Design the end piece that joins a cylinder's rod to a swinging link, 360 a year. Its datum is the link's pin axis.

The link is rounded to a 12 mm radius about the pin and measures 25.0 mm over its bush flanges. It swings up to 50° to one side and 45° to the other. The pin is 12 mm thick for 33.73 mm under its head, then steps down to 8 mm, with a bearing length of 5.27 mm there, and ends in an M8 nut. The nut must clamp the pin at one side only: the head stays 0.2 mm clear, and the link must never be squeezed. The rod is 25 mm across, with an M12 × 1.25 thread 21 mm deep in its end and an M5 set screw from the side.

Load is 4.05 kN, push and pull, plus 3.8 N m of twist about the rod. Every millimetre between pin and rod makes the machine taller.

A fork with a threaded stem, in one piece of blackened C45: the stem is turned, the ears are milled.

The gap is 25.06 mm, so the link has 0.06 mm of play. The ears are 8.47 mm thick. One is bored 12 mm for the pin's journal, the other 8 mm, and the nut pulls the pin's shoulder against that one alone. There the bearing stress is 2,025 / (8 × 5.27) = 48 MPa. A 2 mm chamfer inside the ears' tips leads the link in.

To stay short, the gap ends 13 mm from the pin, 1 mm past the link's round, and the bridge behind it is 6 mm. The rod's face therefore sits only 19 mm from the pin. In a pull, with the ears taken as free, the bridge sees 2,025 × 11.7 / 144 = 165 MPa beside the stem's neck, well below yield.

The M12 stem is 18 mm long, with a 10.2 mm neck at 50 MPa. Round the rod the fork's corners are turned off at 45°.

CAD program (build123d, mm):

```python
"""Rod fork. Origin on its pin; the stem points to +z."""

from build123d import *

FORK_W, EAR, EAR_R, FORK_ROOT = 42, 24, 12, 13
EAR_LEAD = 2  # chamfer inside the ears' crowns
LINK = 24
COLLAR_T = 1
COLLAR_SUNK = 0.7
SHIM_T = 0.2
SIDE_PLAY = 0.06
FORK_GAP = LINK + 2 * (SHIM_T + COLLAR_T - COLLAR_SUNK) + SIDE_PLAY
PIN_D = 12
PIN_SEAT = 8
PIN_LEAD = 0.3
ROD_FORK_H, ROD_FORK_SEAT = 19, 32  # beyond its seat the fork is turned off at 45 degrees
STEM_D = 12
STEM_L = 18
STEM_NECK = 10.2
STEM_NECK_L = 2.5
LEAD_IN = 0.5
UP = (Align.CENTER, Align.CENTER, Align.MIN)


def section(points):
    """The half section of a turned piece, from (diameter, z)."""
    with BuildSketch(Plane.XZ) as half:
        with BuildLine():
            Polyline([(d / 2, z) for d, z in points], close=True)
        make_face()
    return half.sketch


def circles(shape, diameter):
    return shape.edges().filter_by(GeomType.CIRCLE).filter_by(lambda edge: abs(2 * edge.radius - diameter) < 1e-3)


def ears(height):
    """Two ears that reach from their pin to height. The pin lies along y: it goes in through the ear on +y, and is clamped to the other."""
    with BuildPart() as fork:
        with BuildSketch(Plane.XZ):
            Circle(EAR_R)
            Rectangle(EAR, height, align=(Align.CENTER, Align.MIN))
            Circle(PIN_SEAT / 2, mode=Mode.SUBTRACT)
        extrude(amount=FORK_W / 2, both=True)
        with Locations(Plane.ZX):
            Cylinder(PIN_D / 2, FORK_W, align=UP, mode=Mode.SUBTRACT)
        Box(2 * EAR, FORK_GAP, 2 * FORK_ROOT, mode=Mode.SUBTRACT)
        with BuildSketch(Plane.YZ), Locations((0, -EAR_R)):
            Trapezoid(FORK_GAP + 2 * EAR_LEAD, EAR_LEAD, 45, align=(Align.CENTER, Align.MIN))
        extrude(amount=EAR, both=True, mode=Mode.SUBTRACT)
        chamfer(circles(fork, PIN_D).sort_by(Axis.Y)[-1], LEAD_IN)
        chamfer(circles(fork, PIN_SEAT).sort_by(Axis.Y)[-1], PIN_LEAD)
    return fork.part


with BuildPart() as fork:
    add(ears(ROD_FORK_H))
    revolve(section([(ROD_FORK_SEAT, ROD_FORK_H), (ROD_FORK_SEAT + 2 * ROD_FORK_H, ROD_FORK_H), (ROD_FORK_SEAT + 2 * ROD_FORK_H, 0)]), Axis.Z, mode=Mode.SUBTRACT)
    neck, tip = ROD_FORK_H + STEM_NECK_L, ROD_FORK_H + STEM_L
    revolve(section([(0, ROD_FORK_H), (STEM_NECK, ROD_FORK_H), (STEM_NECK, neck), (STEM_D, neck), (STEM_D, tip - 1), (STEM_D - 2, tip), (0, tip)]), Axis.Z)

result = fork.part
```
